Four of these join the rotors of a 450 mm quadcopter to its body, 4,000 a year. Measure x outward from the craft's centre and depth down from the deck's underside, which the arm meets.

M3 screws hold it to the deck at x = 37.5 and 53, and to a tray 37.5 mm down at x = 53, all 10.5 to each side. A battery bay 49 mm wide runs past the root at 45°. The motor's axis is at x = 225, with M3 holes in crossed pairs 16 and 19 apart, over a collar with a 28.7 mm spigot 1.5 deep. A lamp with a 6.8 mm stem sits below. The leg's 11 mm post meets the arm 8 mm down at x = 209.5, on one M3, and its 5 x 2.8 mm tenon enters at x = 239.

Three 1.6 mm wires with 3 mm plugs and the lamp's two 0.8 mm leads run inside, under a bonded 2 mm cover. Four 2.2 mm tapping screws hold the cover from below, at x = 103 and 190, 6.5 to each side. The motor lifts 9 N; a landing pushes 54 N up the leg. The air is damp.

Stiffness in damp air decides the material: glass-filled PBT holds it where polyamide softens. The arm is injection moulded, open at the top, so the wires can be laid in and no slide is needed.

The beam is a channel 8 mm deep with 3 mm walls and a 2 mm floor. It is 31 mm wide at the root, 24.6 at the waist and 34 at the motor. With the cover bonded into its rebate it becomes a box of about 1,200 mm⁴, and the landing stress at x = 78 is 54 × 131 × 4/1,200 = 24 MPa.

At the root two cheeks sweep down to the tray on a 21 mm radius, so the moment is shared between two plates 37.5 mm apart. The column's inner corners are cut back for the battery. Bosses 8 mm across take brass inserts. The pad is 38.5 mm across, with a 29 mm recess that locates the collar. A slot in the floor drains the channel.

CAD program (build123d, mm):

```python
"""Arm. x runs outward from the craft's centre, z up from the ground; the deck's underside is at z = 70.5."""

import math
from build123d import *

DRAFT = 1  # degrees, on all mouldings
SLOPE = math.tan(math.radians(DRAFT))
M3_CLEAR = 3.3
INSERT_D, INSERT_L = 4, 5.7  # brass heat-set insert M3
TAP_CLEAR = 2.4
TAP_HEAD_ROOM = 4.6
INSIDE_R = 0.6  # where a moulding's wall meets its floor
MOTOR_R = 225
ARM_LOW, ARM_TOP = 62.5, 70.5
ARM_IN, ARM_NECK, ARM_WAIST, ARM_END = 33, 85, 155, 220.5
ROOT_HALF, WAIST_HALF, END_HALF = 15.5, 12.3, 17
ARM_WALL, ARM_FLOOR, WEB_T = 3, 2, 2.5
TABLE_LOW = ARM_LOW + ARM_FLOOR  # underside of the root's inboard table
WEB_X, CHEEK_X, CHEEK_IN, FLARE_Z, FLARE_END, FLARE_R = 48, 57.3, 12, 43, 78, 21
ROOT_SCREW_IN, ROOT_SCREW_OUT, ROOT_SCREW_Y, ROOT_BOSS = 37.5, 53, 10.5, 8
COLUMN_SCREWS = [(ROOT_SCREW_OUT, s * ROOT_SCREW_Y) for s in (-1, 1)]
TABLE_SCREWS = [(ROOT_SCREW_IN, s * ROOT_SCREW_Y) for s in (-1, 1)]
PAD_D, PAD_LOW, PAD_ROOM = 38.5, 66.5, 29
MOTOR_HOLES = [(8, 0), (-8, 0), (0, 9.5), (0, -9.5)]  # M3 in crossed pairs, 16 and 19 apart
MOTOR_SEAT, SPOT_D = PAD_LOW + 0.4, 6  # the motor screws reach 3.2 into the motor's base
LAMP_SEAT = 7
ARM_EDGE_R, PAD_EDGE_R = 2, 0.8
DRAIN_X, DRAIN_L, DRAIN_W = 92, 8, 2.5
POST_BOSS_TOP = 68.4
COVER_T = 2
COVER_IN = 58
COVER_LEDGE = 1.8
COVER_SCREWS = [(x, y) for x in (103, 190) for y in (-6.5, 6.5)]
COVER_SEAT = 64.4
COVER_BOSS_Z = 66
POST_X = 209.5
TENON_X = 239
TENON_L = 2.8
TENON_W = 5
TRAY_TOP = 33
SCALLOP_R = 3.4
DOOR_HALF = 24.5


def peg(spots, d, z0, z1, plane=Plane.XY):
    """Drafted bosses or cored holes: d across at z0, widening toward z1."""
    way = plane.z_dir * (1 if z1 > z0 else -1)
    return [Solid.make_cone(d / 2, d / 2 + abs(z1 - z0) * SLOPE, abs(z1 - z0), Plane(plane.from_local_coords((x, y, z0)), x_dir=plane.x_dir, z_dir=way)) for x, y in spots]


def rod(spots, d, z0, z1, plane=Plane.XY):
    """Straight pins or holes from z0 up to z1."""
    return [Solid.make_cylinder(d / 2, z1 - z0, Plane(plane.from_local_coords((x, y, z0)), x_dir=plane.x_dir, z_dir=plane.z_dir)) for x, y in spots]


def slab(x, y, z, radius):
    """A rounded rectangle between the given limits, at height z."""
    with BuildSketch(Plane.XY.offset(z)) as plan:
        with Locations((sum(x) / 2, sum(y) / 2)):
            RectangleRounded(x[1] - x[0], y[1] - y[0], radius)
    return plan.sketch


def centred(middle, size):
    return middle - size / 2, middle + size / 2


PAD = [(MOTOR_R, 0)]
PAD_HOLES = [(MOTOR_R + x, y) for x, y in MOTOR_HOLES]
INNER_PAD_HOLE = min(PAD_HOLES)


def arm_plan(inset, start, end, z):
    """The arm's waisted outline, set in from its outside."""
    root, waist, tip = ROOT_HALF - inset, WAIST_HALF - inset, END_HALF - inset
    with BuildSketch(Plane.XY.offset(z)) as plan:
        with BuildLine():
            Polyline((ARM_NECK, root), (start, root), (start, -root), (ARM_NECK, -root))
            for s in (-1, 1):
                ThreePointArc((ARM_NECK, s * root), (ARM_WAIST, s * waist), (ARM_END, s * tip))
            Line((ARM_END, -tip), (ARM_END, tip))
        make_face()
        if end < ARM_END:
            split(bisect_by=Plane.YZ.offset(end), keep=Keep.BOTTOM)
        fillet(plan.vertices().group_by(Axis.X)[0], 1.5)
    return plan.sketch


floor, channel_end = ARM_LOW + ARM_FLOOR, ARM_END - ARM_FLOOR
lean = (ARM_TOP - TRAY_TOP) * SLOPE
with BuildPart() as arm:
    extrude(arm_plan(0, ARM_IN, ARM_END, ARM_TOP), TRAY_TOP - ARM_TOP, taper=DRAFT)
    with BuildSketch(Plane.XZ):  # side view: table, column, flare, beam
        with BuildLine():
            Polyline((FLARE_END, ARM_LOW), (MOTOR_R, ARM_LOW), (MOTOR_R, ARM_TOP + 1), (0, ARM_TOP + 1), (0, TABLE_LOW), (WEB_X, TABLE_LOW),
                     (WEB_X + lean, TRAY_TOP), (CHEEK_X, TRAY_TOP), (CHEEK_X + lean / 2, FLARE_Z))
            RadiusArc((CHEEK_X + lean / 2, FLARE_Z), (FLARE_END, ARM_LOW), FLARE_R)
        make_face()
    extrude(amount=PAD_D, both=True, mode=Mode.INTERSECT)
    sides = [edge for edge in arm.edges() if abs(edge.center().Y) > CHEEK_IN and CHEEK_X < edge.center().X < ARM_END - 1 and edge.bounding_box().max.Z < ARM_LOW + 0.1]
    fillet(sides, ARM_EDGE_R)
    extrude(slab((WEB_X + WEB_T + lean / 2, ARM_NECK), (-CHEEK_IN, CHEEK_IN), ARM_LOW, 1), TRAY_TOP - ARM_LOW - 1, taper=-DRAFT, mode=Mode.SUBTRACT)  # between the cheeks
    with BuildSketch(Plane.XY.offset(TABLE_LOW)):  # the column's inner corners make way for the battery
        apex = DOOR_HALF * math.sqrt(2)
        Polygon((apex, 0), (apex + PAD_ROOM, PAD_ROOM), (0, PAD_ROOM), (0, -PAD_ROOM), (apex + PAD_ROOM, -PAD_ROOM), align=None)
    extrude(amount=TRAY_TOP - TABLE_LOW - 1, taper=-DRAFT, mode=Mode.SUBTRACT)
    with BuildPart() as pad:
        add(peg(PAD, PAD_D, PAD_LOW, ARM_TOP))
        fillet(pad.edges().filter_by(GeomType.CIRCLE), PAD_EDGE_R)

    # wire channel with the cover's rebate, and the pocket in the pad
    with BuildPart(mode=Mode.SUBTRACT) as channel:
        extrude(arm_plan(ARM_WALL, ARM_IN + WEB_T, channel_end, ARM_TOP), floor - ARM_TOP, taper=DRAFT)
        fillet(channel.edges().group_by(Axis.Z)[0], INSIDE_R)
    extrude(arm_plan(ARM_WALL - COVER_LEDGE, COVER_IN, channel_end, ARM_TOP), -COVER_T, mode=Mode.SUBTRACT)
    add(peg(PAD, PAD_ROOM, PAD_LOW + ARM_FLOOR, ARM_TOP), mode=Mode.SUBTRACT)

    # bosses
    add(peg(COLUMN_SCREWS, ROOT_BOSS, TRAY_TOP, ARM_LOW))
    add(peg(COLUMN_SCREWS, ROOT_BOSS, ARM_TOP, floor))
    add(peg(TABLE_SCREWS, ROOT_BOSS, ARM_TOP, TABLE_LOW))
    add(peg(COVER_SCREWS, ROOT_BOSS - 1, COVER_BOSS_Z, floor))
    add(peg([(POST_X, 0)], ROOT_BOSS, POST_BOSS_TOP, floor))
    add(peg([INNER_PAD_HOLE], 2 * SCALLOP_R + 3, PAD_LOW + ARM_FLOOR, floor))
    add(peg(PAD_HOLES, SPOT_D, ARM_TOP, PAD_LOW + ARM_FLOOR))

    # holes
    extrude(slab(centred(DRAIN_X, DRAIN_L), centred(0, DRAIN_W), floor, 1), -ARM_FLOOR, taper=-DRAFT, mode=Mode.SUBTRACT)
    extrude(slab((INNER_PAD_HOLE[0] - SCALLOP_R, MOTOR_R), centred(0, 2 * SCALLOP_R), PAD_LOW, 3), ARM_LOW - PAD_LOW, taper=-DRAFT, mode=Mode.SUBTRACT)  # room for a motor screw
    for holes in (rod(COLUMN_SCREWS + TABLE_SCREWS, INSERT_D, ARM_TOP - INSERT_L - 1, ARM_TOP),
                  rod(COLUMN_SCREWS + [(POST_X, 0)], INSERT_D, TRAY_TOP, TRAY_TOP + INSERT_L + 1),
                  peg(COLUMN_SCREWS, 3, TRAY_TOP + INSERT_L + 1, ARM_TOP - INSERT_L - 1),
                  rod([(POST_X, 0)], INSERT_D, ARM_LOW, POST_BOSS_TOP),
                  rod(PAD_HOLES, M3_CLEAR, PAD_LOW, ARM_TOP),
                  peg(PAD_HOLES, SPOT_D, MOTOR_SEAT, PAD_LOW),
                  rod(PAD, LAMP_SEAT, PAD_LOW, ARM_TOP),
                  rod(COVER_SCREWS, TAP_CLEAR, ARM_LOW, COVER_BOSS_Z),
                  peg(COVER_SCREWS, TAP_HEAD_ROOM, COVER_SEAT, ARM_LOW)):
        add(holes, mode=Mode.SUBTRACT)
    extrude(slab(centred(TENON_X, TENON_L + 0.3), centred(0, TENON_W + 0.3), PAD_LOW, 0.3), ARM_TOP - PAD_LOW, taper=-DRAFT, mode=Mode.SUBTRACT)  # mortise for the leg

result = arm.part
```
